Earth wires pass through this isolator unswitched, and each terminal joins two of them, fine-stranded and up to 16 mm², one from above and one from below. There is one at each end of the mounting rail, so 100,000 a year. Datum: the rail's floor at the fixing screw's axis. The floor is flat for 23.4 mm across the rail, between lips 6.5 mm high that the wires must clear. The fixing is an M4 × 30 screw with a 0.5 mm spring washer. It passes the 1 mm rail into an insert 6.5 mm long and should use all of that thread. The switch block's side stands 5.4 mm from the screw's axis, and the terminal has to stop it from sliding along the rail. It must carry 800 A for one second. The wires are clamped by M5 × 12 grub screws.

Two wires, a fixing and an end stop fit in one brass block, sawn from flat bar, drilled and tapped. Brass conducts, resists rust and cuts freely.

The block is 10 mm wide, so its side stands 0.4 mm from the switch. Its 23 mm length fits the rail's flat floor, and the switch's side keeps it from turning. The height of 22 mm is what the M4 × 30 screw leaves after washer, rail and insert: 30 − 0.5 − 1 − 6.5.

A 7 mm bore runs through lengthways for the wires, countersunk to 8 mm at both ends to gather the strands. Its centre is 12 mm up, so the bore clears the lips by 2 mm. The fixing screw crosses it in the middle and stops each wire. The M5 screws stand 7.2 mm either side, with 6.5 mm of thread above the bore.

At the middle, about 110 mm² of brass remains. At 800 A that is 7 A/mm², against 50 in the wire.

The model, in OpenSCAD:

```openscad
// Earth terminal. Takes two 16 mm2 conductors and is the switch's end stop; its screw clamps it and the rail on a brass insert.

$fn = 96;

RAIL_HOLE = 4.6;
EARTH = [10, 23, 22];
EARTH_BORE = 7;
EARTH_BORE_Z = 12;
EARTH_SCREW_Y = 7.2;
EARTH_THREAD = 5;
EARTH_MOUTH = 8;

eps = 0.01;

// A place and its twin, half a turn about z.
module both_ends(y, x = 0, z = 0) {
    for (turn = [0, 180])
        rotate([0, 0, turn]) translate([x, y, z]) children();
}

// 90 degree countersink, its mouth at z = 0 and its tip below.
module countersink(r) {
    translate([0, 0, -r]) cylinder(h = r + eps, r1 = 0, r2 = r + eps);
}

difference() {
    translate([-EARTH[0] / 2, -EARTH[1] / 2, 0]) cube(EARTH);

    // Conductor bore, countersunk at both ends
    translate([0, 0, EARTH_BORE_Z]) rotate([-90, 0, 0])
        cylinder(h = EARTH[1] + 2 * eps, d = EARTH_BORE, center = true);
    both_ends(EARTH[1] / 2, z = EARTH_BORE_Z)
        rotate([-90, 0, 0]) countersink(EARTH_MOUTH / 2);

    // Rail screw
    translate([0, 0, -eps]) cylinder(h = EARTH[2] + 2 * eps, d = RAIL_HOLE);

    // Conductor screws, down into the bore
    both_ends(EARTH_SCREW_Y, z = EARTH_BORE_Z)
        cylinder(h = EARTH[2] - EARTH_BORE_Z + eps, d = EARTH_THREAD);
}
```
